Hosed-down machines need the encoder at the back of their servo motor kept dry, to IP67, by a cover that a technician can take off and refit; 20,000 a year. From the motor's flat rear face, z outward, the encoder and its wires fill a radius of 37 mm up to z = 31, and the face has M3 threads at 72, 144, 216 and 288 degrees on a 94 mm circle and at x 49, y ±24, each in a 5.3 mm counterbore 1.2 deep. A ten-pin receptacle points along x, with a 26 mm square flange, holes 20 mm apart for 2.2 mm tapping screws, a 14 mm tail that reaches 8 mm inward with its solder cups, and a ring gasket 20.8 mm across and 1.5 thick; the cover should stay within x = 65 and z = 50.

Sealing and refitting decide the rim. A groove 2.7 mm wide and 1.5 deep holds a 2 mm cord, squeezed by a quarter. It runs round the cup and the snout in one closed loop.

Plastic creeps under a screw head and the seal would slacken, so each of the six holes is 4.95 mm, for a pressed 5 mm metal sleeve with an 8 mm flange, which holds the rim down against the cord. The sleeves carry the clamping load, and their ends drop into the counterbores and locate the cover.

Glass-filled PBT is moulded with walls of 2.5 mm, parted at the rim. The cup is 83 mm across and 35.5 high, which leaves about 2 mm above the encoder.

The receptacle needs a flat face, so a snout reaches out to x = 60 with a 3 mm wall. A slide in the mould forms that face, its gasket recess 1.2 mm deep, the tail's hole and four 1.8 mm pilot holes. Ribs inside give the tapping screws 8 mm of depth.

The model, in CadQuery:

```python
"""Encoder cover."""

from math import cos, hypot, radians, sin, sqrt, tan
import cadquery as cq

FRAME_Z, FRAME_L, REAR_L, MOTOR_L = 18, 65, 22, 140.5
REAR_Z = FRAME_Z + FRAME_L
BACK_Z = REAR_Z + REAR_L
GASKET_GAP = 1.2
GASKET_PLAY = 0.3
HOOD_Z, HOOD_D, HOOD_WALL, HOOD_DRAFT, HOOD_EDGE = BACK_Z, 83, 2.5, 1.5, 4
HOOD_H = MOTOR_L - HOOD_Z
HOOD_RIM, HOOD_RIM_T, HOOD_PCD, HOOD_EAR_D, SNOUT_SCREW_X, SNOUT_SCREW_Y = 3.5, 4, 94, 10, 49, 24
HOOD_GROOVE_AT = 0.5
HOOD_GROOVE_W = 2.7
HOOD_GROOVE_DEPTH = 1.5
SLEEVE_D = 5
SLEEVE_PRESS = 0.05
SNOUT_X, SNOUT_W, SNOUT_WALL, SIGNAL_H, SNOUT_RIB_T, SNOUT_RIB_L, SNOUT_PILOT, SNOUT_PILOT_L = 60, 37, 3, 18.5, 4.6, 9.5, 1.8, 8
SIGNAL = dict(pitch=20, tail=14)
SIGNAL_GASKET = 20.8


def polar(radius, angle):
    return radius * cos(radians(angle)), radius * sin(radians(angle))


def circle_of(pcd, count, first):
    return [polar(pcd / 2, first + k * 360 / count) for k in range(count)]


def square_of(pitch):
    return [(sx * pitch / 2, sy * pitch / 2) for sx, sy in ((1, 1), (-1, 1), (-1, -1), (1, -1))]


def lean(height, draft):
    return height * tan(radians(draft))


HOOD_EARS, SNOUT_EARS = circle_of(HOOD_PCD, 5, 0)[1:], [(SNOUT_SCREW_X, side * SNOUT_SCREW_Y) for side in (1, -1)]
HOOD_SCREWS = HOOD_EARS + SNOUT_EARS


def hood_outline(grow, snout_x, corner=0):
    """The cover's plan: a round cup and the snout for the receptacle."""
    radius, half, root = HOOD_D / 2 + grow, SNOUT_W / 2 + grow, 6 - grow
    # centre of the fillet between cup and snout, and where it meets the cup
    root_x, root_y = sqrt((radius + root) ** 2 - (half + root) ** 2), half + root
    cup_x, cup_y = (c * radius / (radius + root) for c in (root_x, root_y))

    outline = cq.Workplane("XY").moveTo(snout_x, corner - half).lineTo(snout_x, half - corner)
    if corner:
        outline = outline.tangentArcPoint((snout_x - corner, half), relative=False)
    outline = (
        outline.lineTo(root_x, half)
        .tangentArcPoint((cup_x, cup_y), relative=False)
        .threePointArc((-radius, 0), (cup_x, -cup_y))
        .tangentArcPoint((root_x, -half), relative=False)
        .lineTo(snout_x - corner, -half)
    )
    if corner:
        outline = outline.tangentArcPoint((snout_x, corner - half), relative=False)
    return outline.close()


def hood_line(grow):
    """The plan of the rim, its groove and its seal, which run round the snout's end."""
    return hood_outline(grow, SNOUT_X + grow, HOOD_EDGE + grow)


def hood_rim():
    ears = (
        cq.Workplane("XY")
        .polarArray(HOOD_PCD / 2 - HOOD_EAR_D / 2, 72, 216, 4)
        .slot2D(2 * HOOD_EAR_D, HOOD_EAR_D)
        .extrude(HOOD_RIM_T)
    )
    snout_ears = (
        cq.Workplane("XY")
        .center(SNOUT_SCREW_X, 0)
        .slot2D(2 * SNOUT_SCREW_Y + HOOD_EAR_D, HOOD_EAR_D, 90)
        .extrude(HOOD_RIM_T)
    )

    def is_root(edge):
        c = edge.Center()
        return any(HOOD_EAR_D / 2 + 0.01 < hypot(c.x - x, c.y - y) < 0.6 * HOOD_EAR_D for x, y in HOOD_SCREWS)

    return (
        hood_line(HOOD_RIM)
        .extrude(HOOD_RIM_T)
        .union(ears)
        .union(snout_ears)
        .edges("|Z")
        .filter(is_root)
        .fillet(1.2)
    )


def hood_room():
    room = (
        hood_outline(-HOOD_WALL, SNOUT_X - SNOUT_WALL)
        .extrude(HOOD_H - HOOD_WALL, taper=HOOD_DRAFT)
        .faces(">Z")
        .edges()
        .fillet(HOOD_EDGE - HOOD_WALL)
    )
    rib_plan = (
        cq.Sketch()
        .push([(SNOUT_X - SNOUT_RIB_L / 2, side * SIGNAL["pitch"] / 2) for side in (1, -1)])
        .rect(SNOUT_RIB_L, SNOUT_RIB_T + 0.3)
        .reset()
        .vertices()
        .fillet(1)
    )
    rib_tip = SIGNAL_H - SIGNAL["pitch"] / 2 - 2.8
    ribs = (
        cq.Workplane(cq.Plane((0, 0, HOOD_H), (1, 0, 0), (0, 0, -1)))
        .placeSketch(rib_plan)
        .extrude(HOOD_H - rib_tip, taper=0.55)
    )
    return room.cut(ribs)


def snout_hole(mouth, bottom, depth, y=0, z=0):
    """A tapered hole that runs inward from the snout's face."""
    cone = cq.Solid.makeCone(mouth, bottom, depth, cq.Vector(SNOUT_X, y, SIGNAL_H + z), cq.Vector(-1, 0, 0))
    return cq.Workplane(obj=cone)


def snout_holes():
    gasket = SIGNAL_GASKET / 2 + GASKET_PLAY
    holes = snout_hole(SIGNAL["tail"] / 2 + 0.3, SIGNAL["tail"] / 2 + 0.15, SNOUT_WALL + 1.5)
    holes = holes.union(snout_hole(gasket + lean(GASKET_GAP, 3), gasket, GASKET_GAP))
    for y, z in square_of(SIGNAL["pitch"]):
        holes = holes.union(snout_hole(SNOUT_PILOT / 2 + 0.05, SNOUT_PILOT / 2 - 0.05, SNOUT_PILOT_L, y, z))
    return holes


beyond_snout = cq.Workplane("XY", origin=(SNOUT_X, 0, 0)).box(
    HOOD_D, 2 * HOOD_D, 4 * HOOD_H, centered=(False, True, True)
)
groove = (
    hood_line(HOOD_GROOVE_AT + HOOD_GROOVE_W / 2)
    .extrude(HOOD_GROOVE_DEPTH)
    .cut(hood_line(HOOD_GROOVE_AT - HOOD_GROOVE_W / 2).extrude(HOOD_GROOVE_DEPTH))
)
screw_holes = cq.Workplane("XY").pushPoints(HOOD_SCREWS).circle((SLEEVE_D - SLEEVE_PRESS) / 2).extrude(HOOD_H)

cover = (
    hood_outline(0, SNOUT_X + 2 * HOOD_EDGE)
    .extrude(HOOD_H, taper=HOOD_DRAFT)
    .faces(">Z")
    .edges()
    .fillet(HOOD_EDGE)
    .cut(beyond_snout)
    .union(hood_rim())
    .cut(hood_room())
    .cut(groove)
    .cut(snout_holes())
    .cut(screw_holes)
)

result = cover
```
